In each of the two direction clusters on a handheld coding pad, four arrow keys surround one square key. This is the square one.

It moves in a frame 1 mm thick with a 9 mm square opening; the frame's underside is the datum. Each bar of the frame is 1.2 mm wide, and the arrow keys' flanges begin 5.25 mm from the centre, under the same bars. A rubber dome, 4 mm across at its top, waits 0.9 mm below the datum and gives 0.9 mm of travel. The surface of the pad is 2 mm above the datum, and the key should not disappear below it when pressed.

The key goes in from behind and must not come out through the front. Expect a 30 N press from a child. 40,000 a year.

Room under the frame is the tight point, since this key and the arrows share 1.2 mm bars. The body is 8.7 mm square, with 0.15 mm of clearance in the opening. The flange is 9.9 mm square. It laps the bars by only 0.45 mm, so it runs round all four sides, and it stays 0.3 mm clear of the arrow keys' flanges.

The top stands 3.2 mm above the datum, which is 1.2 mm above the pad. After a full stroke, 0.3 mm still shows.

Inside, the key is hollow with 1.2 mm walls and roof, which keeps the visible face from sinking in moulding everywhere but over the stem. A 2.4 mm stem in the middle reaches the dome and carries 30 N at about 7 MPa. ABS is stiff enough for that. But the stem is solid and twice as thick as the roof, so as drawn it leaves a sink mark in the middle of the face. Before the mould is cut, the stem must become a cross of two ribs, 2.4 mm across and 0.7 mm thick at the roof. With draft, the cross carries 30 N at about 12 MPa, and ABS yields at about 40 MPa. The top edge is rounded at 0.4 mm for the finger.

The model, in build123d:

```python
"""Centre key. Its flange lies under the key frame all round."""

import math
from build123d import *

DRAFT = 0.6
WALL = 2
BOARD_THICK = 1.6
KEY_GAP = 0.15
KEY_FLANGE = 1
PAD_KEY_PLAY = 0.1
PAD_THICK = 18
PAD_BOARD_AT = 10.1
CENTRE_KEY = 8.7
KEY_WEB = 1.2
PAD_KEY_PROUD, KEY_WALL, KEY_STEM = 1.2, 1.2, 2.4
DOME_HIGH = 3.4
PAD_BOARD_TOP = PAD_BOARD_AT + BOARD_THICK
PAD_CEILING = PAD_THICK - WALL
Z = Vector(0, 0, 1)


def turned(points):
    """A solid of revolution about Z, from (radius, z) points."""
    with BuildPart() as body:
        with BuildSketch(Plane.XZ):
            Polygon(*points, align=None)
        revolve(axis=Axis.Z)
    return body.part


def drafted(outline, start, end, lean=DRAFT):
    """An outline extruded along Z from start to end; it shrinks on the way by lean."""
    way = Z * (1 if end > start else -1)
    with BuildPart() as body:
        extrude(Plane.XY.offset(start) * outline, amount=abs(end - start), dir=way)
        if lean:
            draft([face for face in body.faces() if abs(face.normal_at().Z) < 0.5], Plane(Z * start, z_dir=way), lean)
    return body.part


def rounded(wide, high, corner=0, at=(0, 0)):
    with BuildSketch() as outline:
        with Locations(at):
            RectangleRounded(wide, high, corner) if corner else Rectangle(wide, high)
    return outline.sketch


def post(d, start, end, lean=DRAFT):
    """A round boss or core pin that is d across at start."""
    return turned([(0, start), (d / 2, start), (d / 2 - abs(end - start) * math.tan(math.radians(lean)), end), (0, end)])


def key(outline, flange, proud, reach, stem=(0, 0), play=PAD_KEY_PLAY, wall=KEY_WALL):
    """A hollow key with its flange just under z = 0, the underside of the housing's face; its stem ends at reach. outline(inset) gives its plan."""
    top, bottom = WALL + proud, -KEY_FLANGE - play
    with BuildPart() as cap:
        add(drafted(outline(0), -play, top))
        fillet([e for e in cap.edges() if abs(e.center().Z - top) < 0.01], 0.4)
        add(drafted(flange, -play, bottom, 0))
        add(drafted(outline(wall), bottom, top - KEY_WALL), mode=Mode.SUBTRACT)
        with Locations(stem):
            add(post(KEY_STEM, top - KEY_WALL, reach))
    return cap.part


DOME_AT = PAD_BOARD_TOP + DOME_HIGH - PAD_CEILING
WEB_AT = CENTRE_KEY / 2 + KEY_GAP + KEY_WEB / 2

flange = 2 * (WEB_AT - KEY_GAP)

result = key(lambda inset: rounded(CENTRE_KEY - 2 * inset, CENTRE_KEY - 2 * inset, 0.5), rounded(flange, flange, 0.5), PAD_KEY_PROUD, DOME_AT)
```
